People stop the robot by pressing a patch in its side. The patch is this part, and it rides on the plunger of a switch.

Measured along the plunger's axis from the switch's mounting face:
- The plunger is 12 mm in diameter, with a flat 5 mm from its axis on the side toward the robot's front, and ends at 32 mm. It can't turn in the switch. It travels 2.5 mm and springs back.
- The robot's skin lies at about 38 mm and is 3 mm thick. It has a 40 mm square opening with 5 mm corners.
- The skin leans 1° and, from about 3 mm behind the axis, curves inward at a 75 mm radius. The patch should lie flush with it.

The patch must not turn, jam or fall off, also when pressed at a corner. It is wiped daily with disinfectant. 1,200 a year are needed, one piece for both sides.

A moulded PC-ABS shell can follow the curved skin and hold the plunger in one piece. It is 38 mm square, which leaves 1 mm all round in the opening, so a push at a corner can tilt it a little without jamming.

The shell starts at 25 mm from the switch. Its side walls are 2 mm and its face 2.5 mm thick. Fully pressed, it moves 2.5 mm, less than the skin's 3 mm, so its edge never drops behind the opening.

Inside stands a socket 7 mm deep with a shoulder at 32 mm, where the plunger's end stops. A flat in the socket meets the plunger's flat and keeps the square straight. Opposite it, two crush ribs overlap the plunger by 0.1 mm near the mouth and 0.2 mm at the shoulder, and grip it in spite of moulding tolerances.

All walls have 0.6° of draft, and inside, the side walls run into the face with a 1 mm radius.

The part in build123d (millimetres):

```python
"""Stop pad. About the axis of its switch, z = 0 on the switch's mounting face."""

import functools
import math
from build123d import *

def tan(degrees):
    return math.tan(math.radians(degrees))


HALF_W, HALF_L = 250, 305
SKIRT_Z, BODY_TOP = 39, 278
ROLL_R, ROLL_LOW, ROLL_HIGH = 40, 63, 248  # the skin rolls in below and above its upright wall
RIM_R = 6
RIM_T = 2
BOW_R = 2600  # crown of nose, tail and deck front in plan
REAR_CORNER = 75
REAR_SEAM = 174
SEAM_GAP = 0.8
SIDE_DRAFT, DRAFT, CORE_DRAFT = 1, 0.6, 1.1  # degrees, on the mouldings
PAD, PAD_R, PAD_Y, PAD_Z, PAD_GAP = 40, 5, 222, 158, 1  # stop pads; their gap is opened so that they can't jam
PAD_DEEP, PAD_WALL = 14, 2
CASTOR_X = 166
SEAT_W = 90
MIN, MAX = (Align.CENTER, Align.CENTER, Align.MIN), (Align.CENTER, Align.CENTER, Align.MAX)
LEFT = (1, 0, 0)


def round_off(points, r):
    """Fillets the corners of the open sketch that lie at the points."""
    sketch = BuildSketch._get_context()
    fillet([v for v in sketch.vertices() if any(math.dist((v.X, v.Y), p) < 0.01 for p in points)], r)


def turned(*profile, rounds=(), r=0):
    """A solid of revolution about z from (radius, z) corners."""
    with BuildPart() as piece:
        with BuildSketch(Plane.XZ):
            Polygon(*profile, align=None)
            if rounds:
                round_off(rounds, r)
        revolve(axis=Axis.Z)
    return piece.part


def end_plan(half_w, end, seam, corner, draft, inset=0, crown=BOW_R):
    """Plan of an end cap, carried on well past its seam."""
    with BuildSketch() as plan:
        side = [(half_w - inset - (y - seam) * tan(draft), -y) for y in (seam - 2 * ROLL_R, end - inset + bool(crown))]
        Polygon(*side[::-1], *[(-x, y) for x, y in side], align=None)
        if crown:
            with Locations((0, crown - end)):
                Circle(crown - inset, mode=Mode.INTERSECT)
        fillet([v for v in plan.vertices() if v.Y < -seam and abs(v.X) > 1], corner - inset)
    return plan.sketch


def drafted(z, seam, way, inset=0):
    """The plane through height z at the seam that leans toward the cap's end: a roof (way 1) or a floor (way -1), or its inner face."""
    under = inset - 0.4 if inset else 0  # the wall thickens toward the end
    return Plane((0, -seam, z - way * under), x_dir=(1, 0, 0), z_dir=(0, -way * tan(CORE_DRAFT if inset else DRAFT), 1))


@functools.cache
def body_end(seam, corner, inset=0):
    """One end of the body as a solid; with an inset, the room inside it."""
    plan = end_plan(HALF_W, HALF_L, seam, corner, SIDE_DRAFT, inset)
    with BuildPart() as end:
        extrude(Plane.XY.offset(ROLL_LOW - ROLL_R + inset) * plan, ROLL_HIGH - ROLL_LOW + 2 * (ROLL_R - inset))
        back = end.faces().sort_by(Axis.Y)[-1].edges()
        levels = end.edges().group_by(Axis.Z)
        fillet([e for e in levels[0] + levels[-1] if e not in back], ROLL_R - inset)
        split(bisect_by=Plane.XZ.offset(seam + SEAM_GAP), keep=Keep.TOP)
        split(bisect_by=drafted(BODY_TOP - (RIM_T if inset else 0), seam, 1), keep=Keep.BOTTOM)
        fillet([e for e in end.faces().sort_by(Axis.Z)[-1].edges() if e.center().Y < -seam - 1], RIM_R - inset)
        split(bisect_by=drafted(SKIRT_Z, seam, -1), keep=Keep.TOP)
    return end.part


PLUNGER_D, PLUNGER_FLAT, PLUNGER_PRESS, PLUNGER_OUT, CRUSH_RIB = 12, 5, 0.4, 32, 0.8  # the flat keeps the pad square
SWITCH_X = CASTOR_X + SEAT_W / 2  # the face that carries a stop switch
PAD_PLANE = Plane((SWITCH_X, -PAD_Y, PAD_Z), (0, 1, 0), LEFT)

skin, under = (PAD_PLANE.to_local_coords(body_end(REAR_SEAM, REAR_CORNER, inset)) for inset in (0, 2.5))
back, size, r = HALF_W - SWITCH_X - PAD_DEEP, PAD - 2 * PAD_GAP, PAD_R - PAD_GAP
with BuildPart() as hollow:
    with BuildSketch(Plane.XY.offset(back)):
        RectangleRounded(size - 2 * PAD_WALL, size - 2 * PAD_WALL, r - PAD_WALL)
    extrude(amount=PAD_DEEP, taper=DRAFT)
    with Locations((0, 0, back)):  # the socket for the plunger, with a shoulder to stop on
        Cone(PLUNGER_D / 2 + PAD_WALL, PLUNGER_D / 2 + PAD_WALL + PAD_DEEP * tan(DRAFT), PAD_DEEP, align=MIN, mode=Mode.SUBTRACT)
    bore = PLUNGER_D / 2 + 0.1
    mouth = bore + (PLUNGER_OUT - back) * tan(DRAFT)
    add(turned((0, back), (mouth + 0.5, back), (mouth, back + 0.5), (bore, PLUNGER_OUT), (bore - 1, PLUNGER_OUT), (bore - 1.2, back + PAD_DEEP), (0, back + PAD_DEEP)))
    with BuildSketch(Plane.XY.offset(back + PAD_DEEP)), Locations((PLUNGER_FLAT + 1 - (back + PAD_DEEP - PLUNGER_OUT) * tan(DRAFT), 0)):
        Rectangle(2, 8)
    extrude(amount=-PAD_DEEP, taper=DRAFT, mode=Mode.SUBTRACT)
    with Locations((0, 0, PLUNGER_OUT)), PolarLocations((PLUNGER_D - PLUNGER_PRESS) / 2 + CRUSH_RIB, 2, 120, 240):  # crush ribs
        Cone(CRUSH_RIB - 0.1, CRUSH_RIB, PLUNGER_OUT - back - 1, align=MAX, mode=Mode.SUBTRACT)
    add(under, mode=Mode.INTERSECT)
    fillet([e for e in hollow.edges(Select.NEW) if math.hypot(e.center().X, e.center().Y) > PLUNGER_D], PAD_WALL / 2)
with BuildPart() as pad:
    with BuildSketch(Plane.XY.offset(back)):
        RectangleRounded(size, size, r)
    extrude(amount=PAD_DEEP + 1, taper=DRAFT)
    add(skin, mode=Mode.INTERSECT)
    add(hollow.part, mode=Mode.SUBTRACT)

result = pad.part
```
